On a folding machine, removable steel fingers hang side by side in front of a rail. Each needs a piece behind it that the finger's single M10 cap screw can draw up, to hold the finger to the rail. There are 16 to a machine, 4,800 a year.

Datum: the rail's lower edge, measured along the finger, and the rail's back face.

- The finger's back is 7.5 mm ahead of the rail's back face and runs down from the edge for more than 40 mm.
- The screw's axis is 11 mm below the edge; its point reaches 14.5 mm behind the rail's back face.
- The rail's back is free for 40 mm above the edge.
- The narrowest finger is 50.8 mm wide, and folded sheet passes close beside it.
- The rail needs 12 kN pressed on it, as low as possible; the screw may reach 34 kN.
- The piece must not spin as the screw turns. Workshop dust, frequent changes.

I make it a short beam with the screw in the middle, one end on the rail and the other on the finger. Each end has a pad 6 mm long, and both pad centres are 19 mm from the screw, so the rail gets half of the screw's pull: 24 kN gives the 12 kN wanted. The pads stand 1 mm proud, which keeps the load off the rail's corner.

The step between the two levels sits 0.3 mm below the rail's edge and stops the piece from turning. The finger's pad is 0.1 mm short, so the clamp rocks on the rail pad as it tightens.

At 34 kN the moment at the screw is 17 × 19, or 323 N m. The section there is 23.4 mm thick and 25 mm wide beside the thread, which gives about 142 MPa; S355 takes that. A width of 35 mm leaves room beside the narrowest finger.

At 4,800 a year it is sawn from flat bar, with step, pads and thread cut from one side, then tumbled and blackened.

The model, in FreeCAD:

```python
"""Finger clamp. The heel's pad stands on the finger, the toe's on the rail, low behind the seat, where clamping tries to lift the finger off; the step, at the rail's edge, keeps it from turning.

y = 0 is the heel's end, 33 below the rail's lower edge, and y runs up the finger; z = 0 is the rail's back face, and z runs toward the finger.
SHOULDER (the rail's lower edge), FINGER_SCREW_AT and CLAMP_FROM count from the finger's tip."""

import FreeCAD as App
import Part
from FreeCAD import Vector

DRESS = 0.5  # ground off the rail's front, where the fingers seat
FINGER_T, SEAT, SHOULDER = 24, 20, 105  # the step in the back
FINGER_SCREW_AT = 94
CLAMP_FROM, CLAMP_L, CLAMP_W, CLAMP_T = 72, 44, 35, 17
PAD_L, PAD_H, STEP_PLAY = 6, 1, 0.3  # the clamp bears only on a raised pad at each end, never on the rail's corner
DRAW = 0.1  # the screw rocks the clamp on its toe's pad until the heel has come down by this
RAIL_T = 12
FINGER_M = 10
BEAM_BACK = SEAT - DRESS
RAIL_BACK = BEAM_BACK + RAIL_T
HEEL_H = RAIL_BACK - FINGER_T - DRAW
CLAMP_STEP = SHOULDER - STEP_PLAY - CLAMP_FROM

toe = CLAMP_L - PAD_L
profile = [(0, -CLAMP_T), (CLAMP_L, -CLAMP_T), (CLAMP_L, 0), (toe, 0), (toe, -PAD_H), (CLAMP_STEP, -PAD_H),
           (CLAMP_STEP, HEEL_H - PAD_H), (PAD_L, HEEL_H - PAD_H), (PAD_L, HEEL_H), (0, HEEL_H)]
points = [Vector(-CLAMP_W / 2, y, z) for y, z in profile]
clamp = Part.Face(Part.makePolygon(points + points[:1])).extrude(Vector(CLAMP_W, 0, 0))
hole = Part.makeCylinder(FINGER_M / 2, CLAMP_T + HEEL_H + 1, Vector(0, FINGER_SCREW_AT - CLAMP_FROM, -CLAMP_T - 1))
clamp = clamp.cut(hole)

result = clamp
Part.show(result)
```
